A guided vehicle runs indoors at up to 1.57 m/s on tyres 200 mm in diameter, each loaded with 7 kN and driven with up to 184 N m; turning adds about 1.4 kN sideways. The tyre stays for life on an iron rim 94 mm wide and 170 mm in diameter, which has five ribs of 173 mm diameter, each 10 mm wide with 6 mm gaps, centred on its width. Plan for 1,000 a year.

At 7 kN a soft air-filled or foam tyre of this size would sink and change the rolling radius, so the tread is solid. I choose a polyurethane rubber of about 92 Shore A, poured round the primed rim in a mould and cured there. No separate fitting is needed.

The tread is 15 mm thick over the rim and 13.5 mm over the ribs. It fills the four gaps between the ribs, so side force meets iron edges as well as the bond. Drive torque asks little of the bond: 184 N m at 85 mm is 2.2 kN, or 0.04 MPa averaged over the seat.

The sides lean in by 4 mm each, from 94 mm at the rim to 86 mm at the tread. Radii of 2 mm keep the tread's edges from chipping.

CAD program (CadQuery, mm):

```python
"""Tyre."""

import cadquery as cq

TYRE_D, TYRE_Z, TYRE_SLOPE, TYRE_R = 200, (36, 130), 4, 2
RIM_D = 170
TREAD_RIBS, TREAD_RIB_D, TREAD_RIB_W, TREAD_GROOVE_W = 5, 173, 10, 6  # they key the tread on the rim

TREAD_SPAN = TREAD_RIBS * (TREAD_RIB_W + TREAD_GROOVE_W) - TREAD_GROOVE_W
TREAD_Z = (sum(TYRE_Z) - TREAD_SPAN) / 2

tyre = (
    cq.Workplane("XZ")
    .polyline([
        (RIM_D / 2, TYRE_Z[0]),
        (TYRE_D / 2, TYRE_Z[0] + TYRE_SLOPE),
        (TYRE_D / 2, TYRE_Z[1] - TYRE_SLOPE),
        (RIM_D / 2, TYRE_Z[1]),
    ])
    .close()
    .revolve(360, (0, 0, 0), (0, 1, 0))
    .edges(cq.selectors.RadiusNthSelector(-1))
    .fillet(TYRE_R)
)

for k in range(TREAD_RIBS):
    z = TREAD_Z + k * (TREAD_RIB_W + TREAD_GROOVE_W)
    tyre = tyre.cut(cq.Workplane("XY", origin=(0, 0, z)).circle(TREAD_RIB_D / 2).extrude(TREAD_RIB_W))

result = tyre
```
